This housing carries the two bearings of a short cross shaft, with a mitre gear at its inner end and a spur gear at its outer end. It goes into a robot's tilting wrist housing from outside. Depths are from the faced floor round the bore.

- Wrist housing: a bore of 56.04 mm, 71 deep, opening into the mitre gears' room. Four M4 threads on a 72 mm circle in the floor, at 45 degrees to the line from this bore to the neighbouring gear's centre.
- Bearings: two taper rollers 20 x 42 x 15, at 3 to 18 mm and 56 to 71 mm deep, set back to back. The shaft between them is 25 mm across.
- Spur gear: 62 mm over its teeth, which begin 9 mm above the floor. A neighbouring gear of the same diameter, 58 mm away, begins 8 mm above.
- Mitre tooth force: 2.1 kN at peak, 29 mm beyond the inner end.
- Shaft and bearings are assembled outside the wrist.
- Runs in grease; 200 per year.

Both bearing seats must lie on one axis, so the holder is a single turned sleeve of C45.

The body is 56 mm across and 71 long. Its wall round each outer ring is 7 mm. The bore narrows to 36 mm between the bearings, which gives both outer rings a shoulder and still clears the 25 mm shaft. With the bearings at the two ends of the sleeve, their centres lie 53 mm apart. That spread matters, because the mitre teeth hang well beyond the inner one.

The flange is 82 mm across and only 6 thick. It stays 3 mm below the holder's own spur gear and 2 mm below the neighbouring one. Four plain holes take M4 screws. Their heads rise above the start of the teeth, but on a 72 mm circle they pass the gear's rim by 1.5 mm and, at 45 degrees to the neighbouring gear, that one's rim by 6.8 mm.

The outer bearing seat runs out through the flange, so the second bearing goes in from that side.

CAD program (build123d, mm):

```python
"""Bevel holder; z runs outward from its inner end, and the wrist housing's faced floor lies at z = 71."""

import math
from collections import namedtuple
from build123d import *

TOP = Plane.XY
FRONT = Plane.YZ
LEAD = 0.8  # lead-in of bores and spigots
EDGE = 0.5  # chamfer of turned corners
JOURNAL = 0.01  # under and round a pressed bearing ring (k5, M7); a ring that slides in sits at size (h5, H7)
Thread = namedtuple("Thread", "pitch clear head sink")  # clearance hole, head and counterbore
METRIC = {3: Thread(0.5, 3.4, 5.5, 6.5), 4: Thread(0.7, 4.5, 7, 8), 5: Thread(0.8, 5.5, 8.5, 10), 6: Thread(1, 6.6, 10, 11), 8: Thread(1.25, 9, 13, 15),
          10: Thread(1.5, 11, 16, 18), 12: Thread(1.75, 13.5, 18, 20), 16: Thread(2, 17.5, 24, 26), 20: Thread(2.5, 22, 30, 33), 30: Thread(2, 33, 46, 50)}
Spot = namedtuple("Spot", "d top floor at core", defaults=((0, 0), 0))  # a round flat, about a cored hole
Bore = namedtuple("Bore", "d top floor at core", defaults=((0, 0), 0))  # a seat with a lead-in
Spigot = namedtuple("Spigot", "d top floor out at", defaults=((0, 0),))  # a pilot and the flat round it
Deep = namedtuple("Deep", "d top floor at core")  # a seat too deep for an end mill, with a cast lead-in
Slot = namedtuple("Slot", "d top floor out at", defaults=((0, 0),))  # round a rim, in to that diameter
Eased = namedtuple("Eased", "d top floor at", defaults=((0, 0),))  # a bore's mouth, rounded over that depth
Pad = namedtuple("Pad", "w h top floor at")  # a four-sided flat
Drilled = namedtuple("Drilled", "points d top floor")
Faced = namedtuple("Faced", "points d top floor")  # spot faces
Backfaced = namedtuple("Backfaced", "points d top floor")  # spot faces on the far side, cut through their holes
Pointed = namedtuple("Pointed", "points d top floor")  # blind, and ends in the drill's point
Sunk = namedtuple("Sunk", "points m top seat floor")  # counterbored for a cap screw
Tapped = namedtuple("Tapped", "points m top depth")
Pinned = namedtuple("Pinned", "points d top floor")  # reamed in a jig, down to the drill's point
PAD_CORNER = 10
Bolts = namedtuple("Bolts", "m length points")
Bearing = namedtuple("Bearing", "bore outside width")
Turned = namedtuple("Turned", "outside inside", defaults=((),))  # steps of (diameter, from, to)


def polar(radius, angle):
    return radius * math.cos(math.radians(angle)), radius * math.sin(math.radians(angle))


def ring(circle, count, start=0):
    """Points evenly spaced on a circle of that diameter."""
    return [polar(circle / 2, start + 360 * k / count) for k in range(count)]


def moved(points, by):
    return [(x + by[0], y + by[1]) for x, y in points]


def ahead(point, distance, angle):
    return moved([point], polar(distance, angle))[0]


B32004 = Bearing(20, 42, 15)


def outline(points):
    """A face within straight lines; a third number rounds that corner."""
    with BuildSketch() as sketch:
        Polygon(*[p[:2] for p in points], align=None)
        for p in points:
            if len(p) == 3:
                fillet(sketch.vertices().sort_by_distance((p[0], p[1], 0))[0], p[2])
    return sketch.sketch


def curved(*runs):
    """A face within runs of points, each joined to the next: two points make a line, three an arc, more a spline."""
    with BuildSketch() as sketch:
        with BuildLine():
            for run, following in zip(runs, runs[1:] + runs[:1]):
                if len(run) > 1:
                    {2: Line, 3: ThreePointArc}.get(len(run), Spline)(*run)
                if math.dist(run[-1], following[0]) > 1e-6:
                    Line(run[-1], following[0])
        make_face()
    return sketch.sketch


def disc(d, at=(0, 0)):
    return Pos(at) * Face(Wire.make_circle(d / 2))


def rounded(w, h, radius, at=(0, 0)):
    with BuildSketch() as sketch:
        with Locations(at):
            RectangleRounded(w, h, radius)
    return sketch.sketch


def oblong(length, width, at=(0, 0), angle=0):
    with BuildSketch() as sketch:
        with Locations(at):
            SlotOverall(length, width, rotation=angle)
    return sketch.sketch


def prism(sketch, side, start, end, mode=Mode.ADD, taper=0):
    """Extrudes a sketch that lies on a side's plane from one height to another."""
    return extrude(side.offset(start) * sketch, abs(end - start), dir=side.z_dir * math.copysign(1, end - start), taper=taper, mode=mode)


def spun(points, side=TOP, at=(0, 0), mode=Mode.ADD):
    """Revolves an outline of (radius, height) about a side's normal."""
    place = Plane(side.from_local_coords((*at, 0)), x_dir=side.x_dir, z_dir=side.z_dir)
    section = outline(points) if isinstance(points, list) else points
    return revolve(place.location * Plane.XZ.location * section, Axis(place.origin, place.z_dir), mode=mode)


def drill_depth(hole):
    """Full-diameter depth of a blind hole, to below its thread or reamed length."""
    return hole.depth + (3 * METRIC[hole.m].pitch if isinstance(hole, Tapped) else 2)


def reamer_drill(d):
    return d - (0.2 if d <= 13 else 0.5)


def hole_steps(hole):
    """The (diameter, from, to) steps of a hole, from its mouth down."""
    if isinstance(hole, (Drilled, Faced, Backfaced)):
        return [(hole.d, hole.top, hole.floor)]
    if isinstance(hole, Sunk):
        return [(METRIC[hole.m].sink, hole.top, hole.seat), (METRIC[hole.m].clear, hole.seat, hole.floor)]
    d, pilot = (hole.m, round(hole.m - METRIC[hole.m].pitch + 0.001, 1)) if isinstance(hole, Tapped) else (hole.d, reamer_drill(hole.d))
    return [(d, hole.top, hole.top - hole.depth), (pilot, hole.top - hole.depth, hole.top - drill_depth(hole))]


def removed(feature):
    """The solids that a feature takes away, on its side's plane."""
    f = feature
    with BuildPart() as tool:
        if isinstance(f, Pad):
            prism(rounded(f.w, f.h, PAD_CORNER), TOP, f.floor, f.top)
        elif isinstance(f, (Spot, Deep)):
            prism(disc(f.d), TOP, f.floor, f.top)
        elif isinstance(f, Slot):
            prism(disc(f.out) - disc(f.d), TOP, f.floor, f.top)
        elif isinstance(f, Eased):
            r = f.top - f.floor
            spun(curved([ahead((f.d / 2 + r, f.floor), r, a) for a in (180, 135, 90)], [(0, f.top), (0, f.floor)]))
        elif isinstance(f, Bore):
            spun([(0, f.floor), (f.d / 2, f.floor), (f.d / 2, f.top - LEAD), (f.d / 2 + LEAD, f.top), (0, f.top)])
        elif isinstance(f, Spigot):
            spun([(f.d / 2, f.floor), (f.out / 2, f.floor), (f.out / 2, f.top), (f.d / 2 - LEAD, f.top), (f.d / 2, f.top - LEAD)])
        elif isinstance(f, (Pointed, Pinned)):
            spun([(0, f.top), (f.d / 2, f.top), (f.d / 2, f.floor), (0, f.floor - 0.3 * f.d)])
        else:
            steps = hole_steps(f)
            spun([(0, f.top), *[(d / 2, z) for d, *ends in steps for z in ends], (0, steps[-1][2])])
    return [Pos(p) * tool.part for p in (f.points if hasattr(f, "points") else [f.at])]


def machine(sides):
    """Cuts the features of each side from the part in hand."""
    for side, features in sides:
        for feature in features:
            add([side.location * solid for solid in removed(feature)], mode=Mode.SUBTRACT)


def recesses(steps, inside=False):
    """Which steps lie deeper than both their neighbours."""
    way = -1 if inside else 1
    return [k for k in range(1, len(steps) - 1) if way * steps[k][0] < min(way * steps[k - 1][0], way * steps[k + 1][0])]


def contour(steps, inside=False):
    """The (diameter, z) corners of a row of steps, chamfered wherever metal stands out, but not at grooves."""
    way, grooves, points = (-1 if inside else 1), recesses(steps, inside), []
    for k, (d, start, end) in enumerate(steps):
        sharp = [0 <= other < len(steps) and (other in grooves or way * (d - steps[other][0]) < 4 * EDGE) for other in (k - 1, k + 1)]
        points += [(d, start)] if sharp[0] else [(d - way * 2 * EDGE, start), (d, start + EDGE)]
        points += [(d, end)] if sharp[1] else [(d, end - EDGE), (d - way * 2 * EDGE, end)]
    return points


def turn(shape):
    """Revolves a turned shape about z."""
    outer = contour(shape.outside)
    inner = contour(shape.inside, True) if shape.inside else [(0, outer[0][1]), (0, outer[-1][1])]
    spun([(d / 2, z) for d, z in outer + inner[::-1]])


def keyseat(d, middle, key):
    """A closed keyseat on the +x side of a shaft along z."""
    prism(oblong(key.length, key.width, (0, middle), 90), FRONT, d / 2 - key.depth, d / 2 + 1, Mode.SUBTRACT)


HOLDER_D = 56
SIDE_FLOOR = -121
HOLDER_TIP = -50  # the holder's inner end; this and SIDE_FLOOR are measured from the mitre gears' common apex
HOLDER_SCREWS = Bolts(4, 14, ring(72, 4, 45))
HOLDER_FLANGE = (82, 6)


def stack(*steps, start=0):
    """Steps of (diameter, from, to) out of (diameter, length)."""
    ends = [start + sum(length for _, length in steps[:k]) for k in range(len(steps) + 1)]
    return tuple((d, ends[k], ends[k + 1]) for k, (d, _) in enumerate(steps))


def length_of(shape):
    return shape.outside[-1][2]


HOLDER_LENGTH = 68
HOLDER_FOOT = HOLDER_TIP - SIDE_FLOOR
CROSS_SPAN = HOLDER_LENGTH - 2 * B32004.width


def holder_bore(length):
    return stack((B32004.outside - JOURNAL, B32004.width), (36, CROSS_SPAN), (B32004.outside - JOURNAL, length - B32004.width - CROSS_SPAN))


BEVEL_HOLDER = Turned(stack((HOLDER_D, HOLDER_FOOT), HOLDER_FLANGE), holder_bore(HOLDER_FOOT + HOLDER_FLANGE[1]))
BEVEL_HOLDER_SIDES = [(TOP, [Drilled(HOLDER_SCREWS.points, METRIC[4].clear, length_of(BEVEL_HOLDER), HOLDER_FOOT - 1)])]
shape = BEVEL_HOLDER
keyseats = ()
sides = BEVEL_HOLDER_SIDES

with BuildPart() as piece:
    turn(shape)
    for seat in keyseats:
        keyseat(*seat)
    machine(sides)

result = piece.part
```
